A robot's arm hangs on a fork, and this part is the fork's root, turned by the shoulder's pitch drive. Distances run from the arm's roll axis inward along the drive's axis.

At 60 mm sits the drive's flange: three M4 threads and three 3 mm dowels on a 16 mm circle. The fork's two cheeks have inner faces 61 mm apart; their 32 mm wide tails lie from 35 to 47 mm, with M4 holes 6 mm and dowel holes 12.5 mm off centre, at 41 mm. The arm's head sweeps a 27 mm radius. Below it the arm is 49 mm wide and leans toward the trunk: 15° off square to the drive's axis when it hangs, 19.5° at its inner stop.

The trunk's cover, from 54 to 56.2 mm, has a 41 mm hole. Behind it, at 61 mm, a fixed face carries two 4 mm stop pins on a 30 mm radius, 4 mm high: one straight up, one 100° from it towards the back. The arm must stop 62.5° back and 162.5° forward of hanging. Peak torque: 18 N m; 200 a year.

Cheeks, drive and stops all meet here, so I mill one piece of 6061-T6 rather than stack joints in the arm's load path.

A bar, 61 x 32 x 12 mm, carries the cheeks on its ends and stays 8 mm clear of the arm's head. Its lower edge comes closest to the arm's side, at the inner stop: 35 cos 19.5° - 16 sin 19.5° - 24.5 = 3.1 mm. From it a 31 mm boss passes through the cover's hole to the flange. A 25 mm recess takes the screw heads and leaves a 7 mm floor under them.

The stop is a cam that hangs down from the boss. It has to turn between the cover's inner side at 56.2 and the fixed face at 61, so beyond the boss it is only 3.2 mm thick, with 0.6 and 1 mm to spare. Its flanks are angled to meet the pins at the two limits. A pin pushes square to the flank, which leans 18°, so its lever is 24.4 mm and not the full 30: at 18 N m that is 18 / 0.0244 = 740 N, of which 700 N goes across the cam and 230 N along it. Where the thin part begins, 16 mm below the axis, the cam is 22 mm wide. The bending there is 18 - 700 x 0.016 = 6.8 N m, or 26 MPa, and the push along the cam adds 3, so it sees about 29 MPa.

The part in CadQuery (millimetres):

```python
"""Shoulder base. The root of the shoulder fork, with the stop cam that turns inside the torso; z counts from the roll axis toward the torso."""

import math
import cadquery as cq

AXES = dict(shoulder_pitch=(-60, 160))
OVERRUN = 2.5  # degrees past each end of a range, where metal meets metal
ENDS = {key: (low - OVERRUN, high + OVERRUN) for key, (low, high) in AXES.items()}
PITCH = {4: 0.7}
CLEARANCE = {4: 4.5}
DOWEL_PLAY = 0.02
PIN = (4, 12)
SMALL_PIN = (3, 8)
REAMED, PRESSED = ({d: round(d + k * DOWEL_PLAY, 2) for d in (3, 4, 6)} for k in (1, -1))
SMALL = dict(length=50, web=4, out=5, screws=(4, 8, 3, 90), dowels=(3, 8, 3, 30))
HUB_FLOOR = 7  # under the heads of a small module's output screws
STOP_R = dict(shoulder_pitch=30)
CAM_T = 3.2
CAM_FLANK = 27
MOUNT_AT = 61
ARM_GAP = SMALL["length"] + 1
CHEEK_X = ARM_GAP / 2 + SMALL["out"]
CHEEK_T = 4
YOKE_AT = (35, 47)
YOKE_W = 32
YOKE_SCREW = 6
YOKE_PIN = 12.5


def polar(r, angle):
    return r * math.cos(math.radians(angle)), r * math.sin(math.radians(angle))


def angle_of(side, radius):
    """The angle at which a point on that radius lies so far to the side."""
    return math.degrees(math.asin(side / radius))


def cutter(points):
    return cq.Workplane("XZ").polyline(points).close().revolve(360, (0, 0), (0, 1)).val()


def tapped(d, reach):
    """A blind thread for a screw that goes in by reach, with the tap's run-out and the drill's point."""
    core, thread = (d - PITCH[d]) / 2, reach + 1.6 * PITCH[d]
    drilled = thread + 1.6 * PITCH[d]
    return cutter([(0, 0), (d / 2, 0), (d / 2, -thread), (core, -thread), (core, -drilled), (0, -drilled - core * math.tan(math.radians(20)))])


def pin_hole(d, depth):
    """A blind reamed hole for a dowel that is pressed in by depth."""
    r, core = PRESSED[d] / 2, (d - 0.15) / 2
    return cutter([(0, 0), (r, 0), (r, -depth), (core, -depth), (core, -depth - 1), (0, -depth - 1 - core * math.tan(math.radians(20)))])


HUB_RECESS = 2 * SMALL["screws"][1] + 9
SHOULDER_FACE = MOUNT_AT + SMALL["web"]
CAM_HALF_ANGLE = 180 - ENDS["shoulder_pitch"][1]
YOKE_PIN_SUNK = SMALL_PIN[1] - CHEEK_T + 0.5
SHOULDER_FLANGE = SHOULDER_FACE - SMALL["out"]

r = (YOKE_W - 1) / 2
lean = CAM_HALF_ANGLE - angle_of(r + PIN[0] / 2, STOP_R["shoulder_pitch"])
root = polar(r, lean)
flank = polar(CAM_FLANK, lean - 90)
tip = (root[0] + flank[0], root[1] + flank[1])

# hub and stop cam
body = (
    cq.Workplane("XY", origin=(0, 0, YOKE_AT[1]))
    .moveTo(*root)
    .lineTo(*tip)
    .lineTo(-tip[0], tip[1])
    .lineTo(-root[0], root[1])
    .threePointArc((0, r), root)
    .close()
    .extrude(SHOULDER_FLANGE - YOKE_AT[1])
)
body = body.cut(
    cq.Workplane("XY", origin=(0, -YOKE_W / 2 - 20, SHOULDER_FLANGE - CAM_T - 20)).box(40, 40, 40)
)

# yoke
body = body.union(
    cq.Workplane("XY", origin=(0, 0, YOKE_AT[0]))
    .rect(2 * CHEEK_X, YOKE_W)
    .extrude(YOKE_AT[1] - YOKE_AT[0])
)

# recess for the heads of the output screws
floor = SHOULDER_FLANGE - HUB_FLOOR
body = body.cut(cq.Workplane("XY", origin=(0, 0, floor)).circle(HUB_RECESS / 2).extrude(-30))

# the screw and dowel holes that meet the module's output flange
for (_, radius, count, first), d in (
    (SMALL["screws"], CLEARANCE[SMALL["screws"][0]]),
    (SMALL["dowels"], REAMED[SMALL["dowels"][0]]),
):
    body = body.cut(
        cq.Workplane("XY", origin=(0, 0, floor))
        .polarArray(radius, first, 360, count)
        .circle(d / 2)
        .extrude(HUB_FLOOR)
    )

# threads and dowel holes in the sides of the yoke
for s in (-1, 1):
    side = cq.Plane(origin=(s * CHEEK_X, 0, sum(YOKE_AT) / 2), xDir=(0, s, 0), normal=(s, 0, 0))
    for tool, apart in (
        (tapped(4, 8), YOKE_SCREW),
        (pin_hole(SMALL_PIN[0], YOKE_PIN_SUNK), YOKE_PIN),
    ):
        for k in (-1, 1):
            place = cq.Location(side) * cq.Location(cq.Vector(k * apart, 0, 0))
            body = body.cut(cq.Workplane(obj=tool.moved(place)))

result = body
```
